Four thin angular bearings on two nested wrist tubes are drawn together by one nut at the tubes' rear end. It presses on the flat rear face of a steel gear, taken as zero, whose bore is 60 mm. The inner tube has an external M60 x 1 thread from 1 to 7 mm, and a fixed wall with a Ø66 hole stands at 7 mm. The fitter must set the preload finely, from the rear, before the wall is in place. Gear thrust of up to about 420 N on one tube and 350 N on the other must not slacken the stack. The nut turns with the tube in grease, at up to 150 rpm. One goes in each robot, 400 a year.

The wall leaves less than 7 mm, so the nut is a plain ring 6 mm thick, which clears it by 1 mm. Four and a half turns of the fine thread engage, far more than a few hundred newtons need, and the 1 mm pitch lets the fitter feel the preload come up.

A hexagon for M60 would be large and would stick out towards the gear's teeth. I use a round Ø76 ring with four Ø4 holes through it on Ø68, for a pin spanner from the rear. Each hole has about 2 mm of metal on both sides.

C45 is strong enough without hardening. The ring is turned from tube and threaded in the same chucking as its pressing face, so that the face stands square to the thread and loads the bearings evenly. The holes are drilled in a jig. Thread locker holds the setting.

The part in FreeCAD (millimetres):

```python
"""Preload nut. It lies about z, which runs to the rear; the gear's rear face, the brief's zero, is at z = 183 (NUT_FACE)."""

import math
import FreeCAD as App
import Part
from FreeCAD import Vector

LEAD_IN = 0.5
FACE_WIDTH = 12
RING_GEARS = (134, 149, 171)
PRELOAD_NUT = (76, 6)
PRELOAD_THREAD = (60, 1)


def polar(radius, angle):
    return radius * math.cos(math.radians(angle)), radius * math.sin(math.radians(angle))


def circle_of(d, count, start=0):
    return [polar(d / 2, start + 360 * k / count) for k in range(count)]


def bush(bore, d, start, end):
    """The section with a lead-in on every square outside corner."""
    inner, outer = bore / 2, d / 2
    points = [
        (inner + LEAD_IN, start), (outer - LEAD_IN, start),
        (outer, start + LEAD_IN), (outer, end - LEAD_IN),
        (outer - LEAD_IN, end), (inner + LEAD_IN, end),
        (inner, end - LEAD_IN), (inner, start + LEAD_IN),
    ]
    return Part.Face(Part.makePolygon([Vector(r, 0, z) for r, z in points + points[:1]]))


NUT_FACE = RING_GEARS[2] + FACE_WIDTH

section = bush(PRELOAD_THREAD[0], PRELOAD_NUT[0], NUT_FACE, NUT_FACE + PRELOAD_NUT[1])
nut = section.revolve(Vector(0, 0, 0), Vector(0, 0, 1), 360)

# for a pin spanner
holes = [Part.makeCylinder(4 / 2, PRELOAD_NUT[1] + 0.3, Vector(x, y, NUT_FACE - 0.3))
         for x, y in circle_of((PRELOAD_THREAD[0] + PRELOAD_NUT[0]) / 2, 4)]

result = nut.cut(holes)
Part.show(result)
```
